- One of five equal blades that point inward from a thruster's rim. 750 are needed a year.
- Datum: rotor axis, z = 0 at mid length, z upstream. Blade on +X.
- Carrier round it: 133 mm bore, 67 mm long, closed at both ends by rings of 118 mm bore. Neighbours stand at ±72°.
- Waterway: 117 mm, 87 l/s toward minus z. Ahead is anticlockwise seen from upstream, at 2,500 rpm.
- Threads for M4 screws lie behind the carrier. The screw lines cross a radius of 59.8 mm at -19 and 5° for z = 26.5, and at 19 and -5° for z = -26.5, leaning 15° toward the nearer open end as they come inward.
- Load: 122 N of thrust and 5.6 N m at peak.
- Keep a 15 mm circle open in the middle, for line to pass.
- Sea water; must be replaceable singly.

Water at 8.1 m/s advances 194 mm a turn. The leading edge has about 200 to 214 mm of pitch over most of the span, so it meets the flow at a small angle, and the pitch grows aft to add thrust. The tip ends at a radius of 8.6 mm.

At its widest the vane covers 84°. Moulded singly in PBT-GF30, it still leaves the tool along the flow, with the halves parting along the vane's edge. A slide forms the back of the foot.

The root is 3.7 mm thick. With the load at a radius of 40 mm, about 186 N on a 17 mm lever gives some 28 MPa, against roughly 130 MPa for the dry material.

The foot is 66.6 mm long and forms a fifth of the rotor's inner wall. It is cored to 3 mm, with bosses at four countersunk holes, so that it cools evenly. The holes are drilled afterwards, since they lean across the mould's draw.

The model, in CadQuery:

```python
"""Blade."""

import cadquery as cq
from math import copysign, cos, hypot, radians, sin, tan

BORE_D = 117
PROPELLER_D = 133  # over the blades' feet
SLIP = 0.1
CLEAR = {3: 3.4, 4: 4.5, 5: 5.5}
FLAT_HEAD = 2.24
ROTOR_L = 72
RUNNER_FACE_T = 2.5
CARRIER_L = ROTOR_L - 2 * RUNNER_FACE_T
BLADES = 5
EDGE_FULLNESS, EDGE_LAND, SECTION_STEP = 0.3, 0.4, 15  # the mould parts on the edge's land
FOOT_L, FOOT_GAP, FOOT_WALL, FOOT_DRAFT, DRAFT = CARRIER_L - 0.4, 0.6, 3, 0.6, 1
ROOT_LINE, VANE_Z = (255, 1.4), 5
BLADE_ROWS = [(8.6, 4, 170, 0.6, 1.2, 0), (9.6, 13, 180, 0.7, 1.6, 0), (11.5, 24, 200, 0.9, 1.9, 0), (14, 31.5, 225, 1.2, 2.1, 0), (17, 36.5, 250, 1.5, 2.3, 0),
              (22, 41, 272, 1.8, 2.5, 0), (28, 42, 280, 1.9, 2.8, 0), (34, 40.3, 280, 1.9, 3, 0), (41, 36.6, 275, 1.8, 3.3, 0), (47, 33.3, 267, 1.7, 3.5, 0),
              (52, 31.1, 260, 1.5, 3.6, 0), (55, 30, 256, 1.4, 3.7, 0), (56.8, 29.6, *ROOT_LINE, 3.7, 0.2), (58, 29.7, *ROOT_LINE, 3.7, 0.6),
              (58.8, 29.9, *ROOT_LINE, 3.7, 1.2), (59.6, 30.2, *ROOT_LINE, 3.7, 2)]
BLADE_SCREW, BLADE_SCREW_L, BLADE_SCREW_ANGLES, BLADE_SCREW_Z, BLADE_SCREW_LEAN = 4, 12, (-19, 5), 26.5, 15
BLADE_HEAD_R, BLADE_CBORE_D = 59.8, 9.2  # the screws' tips end 0.5 inside the rings that hold their threads, which are 144.6 across
FOOT_SCREWS = [(end * angle, end * BLADE_SCREW_Z) for end in (1, -1) for angle in BLADE_SCREW_ANGLES]
FOOT_POCKETS = [(0, 0, 63, 39), *[(end * y, end * BLADE_SCREW_Z, width, 8) for end in (1, -1) for y, width in ((-29, 5), (-7.5, 17), (21.5, 20))]]
FOOT_POCKET_R, FOOT_FLOOR_R, BOSS_CORE_D, BOSS_CORE_R = 2, 0.8, 5.6, 63.7


def polar(r, angle, z=0):
    return cq.Vector(r * cos(radians(angle)), r * sin(radians(angle)), z)


def radial(r, angle, z=0, way=1):
    """A place on a cylinder whose Z points outward, or inward for way = -1."""
    return cq.Plane(polar(r, angle, z), xDir=(0, 0, 1), normal=polar(way, angle)).location


def countersink(d, depth, counterbore_d):
    """Room for an ISO 10642 screw whose head's top is at z = 0; a counterbore runs on through a curved face."""
    head = FLAT_HEAD * d
    corners = [(0, -depth), (CLEAR[d], -depth), (CLEAR[d], (CLEAR[d] - head) / 2),
               (counterbore_d, (counterbore_d - head) / 2), (counterbore_d, d), (0, d)]
    return cq.Workplane("XZ").polyline([(across / 2, z) for across, z in corners]).close().revolve(360, (0, 0, 0), (0, 1, 0))


def mean_line(angle, pitch, growth):
    """How far upstream the middle of the vane lies at that angle."""
    return VANE_Z + (pitch - growth * angle / 2) * angle / 360


def blade_section(r, half_angle, pitch, growth, thickness, blend):
    """Upstream and downstream curve of a round-edged lens that lies along a cambered helix of radius r."""
    arc, rise = r * radians(half_angle), pitch * half_angle / 360
    grown, depth = 1 + blend / arc, (thickness / 2 + blend) * hypot(arc, rise) / arc - EDGE_LAND / 2
    curves = []
    for side in (1, -1):
        points = []
        for turn in range(0, 181, SECTION_STEP):
            along, full = cos(radians(turn)), sin(radians(turn))
            half, angle = depth * full * (1 + EDGE_FULLNESS * along**2) + EDGE_LAND / 2, along * grown * half_angle
            points.append(polar(r, angle, mean_line(angle, pitch, growth) + side * half))
        nose = side * radians(SECTION_STEP) * (1 + EDGE_FULLNESS) * depth
        curves.append(cq.Edge.makeSpline(points, tangents=[cq.Vector(0, 0, nose), cq.Vector(0, 0, -nose)],
                                         parameters=list(range(len(points))), scale=False))
    return curves


def blade_vane():
    sections = [blade_section(*row) for row in BLADE_ROWS]
    sides = [cq.Solid.makeLoft([cq.Wire.assembleEdges([curve]) for curve in curves]).Faces()[0] for curves in zip(*sections)]
    rim = [cq.Face.makeRuledSurface(*edges) for edges in zip(*(side.Edges() for side in sides))]
    return cq.Solid.makeSolid(cq.Shell.makeShell([*sides, *rim])).fix()


def foot_half_width(x):
    """Neighbouring feet meet at the waterway; behind it their sides fall away, for draft."""
    corner = polar(BORE_D / 2, 180 / BLADES)
    return corner.y - FOOT_GAP / 2 - (x - corner.x) * tan(radians(DRAFT))


def foot_cylinder(r):
    """A cylinder as long as the foot, with its seam on the side away from the blade."""
    return cq.Workplane("XY").cylinder(FOOT_L, r).rotate((0, 0, 0), (0, 0, 1), 180)


def foot_pocket(y, z, width, length):
    bore, back = BORE_D / 2, PROPELLER_D / 2
    depth = back / 4
    inset = depth * tan(radians(DRAFT))
    mouth = cq.Sketch().rect(width, length).vertices().fillet(FOOT_POCKET_R)
    end = cq.Sketch().rect(width - 2 * inset, length - 2 * inset).vertices().fillet(FOOT_POCKET_R - inset)
    return (
        cq.Workplane(cq.Plane((back + 1, y, z), xDir=(0, 1, 0), normal=(-1, 0, 0)))
        .placeSketch(mouth, end.moved(cq.Location(cq.Vector(0, 0, depth))))
        .loft()
        .cut(foot_cylinder(bore + FOOT_WALL))
        .faces("%CYLINDER")
        .edges()
        .fillet(FOOT_FLOOR_R)
    )


def moulded_blade():
    """The blade stands on +X. The foot's wet face falls away to both ends from the root's helix, for draft."""
    bore, back, reach = BORE_D / 2, PROPELLER_D / 2, FOOT_L + VANE_Z
    corners = [(bore, 0), (bore + FOOT_DRAFT, -reach), (back + 1, -reach), (back + 1, reach), (bore + FOOT_DRAFT, reach)]
    sections = [
        cq.Wire.makePolygon([polar(r, angle, mean_line(angle, *ROOT_LINE) + z) for r, z in corners], close=True)
        for angle in range(-40, 41, 10)
    ]
    outline = (
        cq.Workplane("XY")
        .polyline([(x, side * foot_half_width(x)) for x, side in ((0, -1), (back + 1, -1), (back + 1, 1), (0, 1))])
        .close()
        .extrude(FOOT_L / 2, both=True)
        .intersect(foot_cylinder((PROPELLER_D - SLIP) / 2))
    )
    blade = cq.Workplane(obj=cq.Solid.makeLoft(sections)).intersect(outline)
    for pocket in FOOT_POCKETS:
        blade = blade.cut(foot_pocket(*pocket))
    core_l = back - bore
    for angle, z in FOOT_SCREWS:
        core = cq.Solid.makeCone(
            BOSS_CORE_D / 2,
            BOSS_CORE_D / 2 + core_l * tan(radians(DRAFT)),
            core_l,
            polar(BOSS_CORE_R, angle, z) - cq.Vector(FOOT_WALL, 0, 0),
            cq.Vector(1, 0, 0),
        )
        blade = blade.cut(cq.Workplane(obj=core).cut(foot_cylinder(BOSS_CORE_R)))
    return blade.union(cq.Workplane(obj=blade_vane()))


def blade_screw_places(screws):
    return [radial(BLADE_HEAD_R, angle, z, -1) * cq.Location((0, 0, 0), (0, 1, 0), copysign(BLADE_SCREW_LEAN, z)) for angle, z in screws]


blade = moulded_blade()
screw_room = countersink(BLADE_SCREW, BLADE_SCREW_L, BLADE_CBORE_D).val()
for place in blade_screw_places(FOOT_SCREWS):
    blade = blade.cut(cq.Workplane(obj=screw_room.moved(place)))

result = blade
```
